The turning head of a wearable claw runs in a collar at the front of its body. This is the collar's foremost plate. Sizes are from the roll axis.

- A 29 mm journal on the head turns in it.
- A thin slip ring of 35 mm outside diameter rubs on its front face, behind a 36 mm disc. It takes the head's thrust and tipping, a few newtons.
- Two side plates, 2.5 mm thick and 8.25 to 10.75 mm each side of centre, send prongs past it above and below. The prongs' inner edges are 23.5 mm from the axis, and barbs 0.5 mm deep snap over its front face.
- A lock plate in the same layer sits above and another below: edge 26.5 mm from the axis, 26 mm wide, with a central notch 3.12 mm wide and 3 mm deep.
- Pupils need to see which way up it goes, and a reference for the head's angle.
- 3,000 a year, dry indoor use.

Thrust on this plate is small, so what counts is a flat face for the slip ring and exact edges for the prongs. Laser-cut MDF of 2.5 mm gives both.

The bore is 29.5 mm, half a millimetre over the journal. The outline leaves at least 8 mm of ring round it and is 48 mm across at its widest, so the slip ring is backed all round.

Four notches, 3 mm deep, let the prongs' edges down to 23.5 mm. They grip the side plates and keep them at their spacing, and the barbs close over the face beside them. Between the notches a round-ended tongue, 3.2 mm wide, stands up 3 mm into each lock plate's notch and centres it.

A small triangle cut through the plate marks the top. It starts 20 mm from the axis, outside the 36 mm disc, so it stays in view as the reference for the head.

CAD program (CadQuery, mm):

```python
"""Collar front, drawn about the roll axis with X across and Y up; its front face lies on the sketch plane.

Names ending in _Y and _Z keep the claw's own axes: Y across, Z up.
"""

from math import cos, sin, tan
import cadquery as cq

T = 2.5
GRIP = 0.08  # a mortise or lap is this much under the board, set by the kerf offset on a test comb; it holds without glue
TOOL_Y = 8.25
PRONG_FRONT_Z = 23.5
LOCK_Z = 26.5
LOCK_Y = 13
TONGUE_W, TONGUE_H = 3.2, 3
COLLAR_WAIST = [(24, 11, 4), (24, -3, 4), (20, -11, 4)]
COLLAR_FRONT = [(LOCK_Y, LOCK_Z, 0), (LOCK_Y + 0.3, LOCK_Z + 1, 0.4), (15.5, LOCK_Z + 1, 0.6), *COLLAR_WAIST, (14, -LOCK_Z, 0.4)]
COLLAR_MARK = [(-1.5, 20), (1.5, 20), (0, 23.5)]
FRONT_BORE = 29.5
SIDES = (-1, 1)  # left and right, or below and above


def rounded(points):
    """Lines through the points with an arc at each corner; a point is (x, y, radius), and the first one is sharp."""
    places = [cq.Vector(x, y) for x, y, r in points]
    outline = cq.Workplane("XY").moveTo(*points[0][:2])
    for k in range(1, len(points)):
        p, r = places[k], points[k][2]
        if not r:
            outline = outline.lineTo(p.x, p.y)
            continue
        a = (places[k - 1] - p).normalized()
        b = (places[(k + 1) % len(places)] - p).normalized()
        half = a.getAngle(b) / 2
        run = r / tan(half)
        start, end = p + a * run, p + b * run
        middle = p + (a + b).normalized() * (run * (1 - sin(half)) / cos(half))
        outline = outline.lineTo(start.x, start.y).threePointArc((middle.x, middle.y), (end.x, end.y))
    return outline.close()


def both(half):
    """A half outline and its mirror image."""
    return [*half, *[(-x, y, r) for x, y, r in half[::-1]]]


result = (
    rounded(both(COLLAR_FRONT))
    .extrude(T)
    # Round-ended tongues above and below
    .pushPoints([(0, s * LOCK_Z) for s in SIDES])
    .slot2D(2 * TONGUE_H, TONGUE_W, 90)
    .extrude(T)
    # Laps for the boards, open at the plate's edge
    .rarray(2 * (TOOL_Y + T / 2), 2 * LOCK_Z, 2, 2)
    .rect(T - GRIP, 2 * (LOCK_Z - PRONG_FRONT_Z))
    .cutBlind(T)
    # Mark and bore
    .polyline(COLLAR_MARK)
    .close()
    .cutBlind(T)
    .moveTo(0, 0)
    .circle(FRONT_BORE / 2)
    .cutBlind(T)
)
```
